- What the finger presses to switch on a toy remote.
- Datum: the top of the switch's plunger at rest, z towards the finger.
- Plunger: 3.5 mm across, travel 0.25 mm, 1.6 N. The switch's body begins at z = -6.
- A front plate, 2 mm thick, lies from z = 0.5 to 2.5, with a round hole of 10.0 mm centred on the plunger.
- The cap must not fall out through the hole or jam in it, and must be easy to find without looking.
- It goes on before the front plate is fitted. Greasy fingers, 5 to 40 °C.
- 50,000 a year.

The travel is only 0.25 mm, so the cap can ride on the plunger with no guide of its own. Its socket is 3.46 mm, 0.04 under the plunger, and 2 mm deep with a small lead-in.

In the 10 mm hole the cap is 9.4 mm across. That leaves 0.3 mm all round, so a slightly tilted plunger does not make it rub. Behind the plate a flange of 11.2 mm keeps it in. The flange starts 0.5 mm under the plate, so the plate never presses the switch.

The top stands 1.5 mm proud and is dished inside a raised rim, which the finger finds by touch. About 1.2 mm of material stays over the hollow above the plunger.

ABS, injection moulded and parted under the flange, needs only an open-and-shut tool. The gate sits on the flange's edge, where the plate hides it.

The part in build123d (millimetres):

```python
"""Power button."""

from build123d import *

GRIP = 0.04  # what a small seat is under its mate
WALL = 1
PLATE = 2
RADIO_Z = 13.4
FACE_Z = 25
RADIO_T = 1.6
RADIO_TOP, FACE_TOP = RADIO_Z + RADIO_T, FACE_Z + PLATE
POWER_BUTTON_D = 9.4
BUTTON_PROUD = 1.5
TACT_H = 9.5
PLUNGER_D = 3.5
BUTTON_FLANGE, BUTTON_FLANGE_Z = 0.9, FACE_Z - 0.5 - WALL - RADIO_TOP - TACT_H  # 0.5 behind the face plate, which keeps the cap in
d = POWER_BUTTON_D

under, top = BUTTON_FLANGE_Z + WALL, FACE_TOP + BUTTON_PROUD - RADIO_TOP - TACT_H
socket, r = (PLUNGER_D - GRIP) / 2, d / 2
with BuildPart() as cap:
    with BuildSketch(Plane.XZ) as section:
        with BuildLine():
            side = Polyline((0, top - 0.8), (0, top - 2), (socket - 0.6, top - 2), (socket - 0.5, 0), (socket, 0), (socket, -1.7), (socket + 0.2, -2), (socket + 1.1, -2), (socket + 1.2, BUTTON_FLANGE_Z),
                            (r + BUTTON_FLANGE, BUTTON_FLANGE_Z), (r + BUTTON_FLANGE, under), (r, under), (r - 0.08, top), (r - 1.1, top), (r - 1.2, top - 0.3))
            TangentArc(side @ 0, side @ 1, tangent=(1, 0))  # dished for the finger, inside a raised rim
        make_face()
        fillet(section.vertices().group_by(Axis.Y)[-1].sort_by(Axis.X)[-1], 0.5)
    revolve()

result = cap.part
```
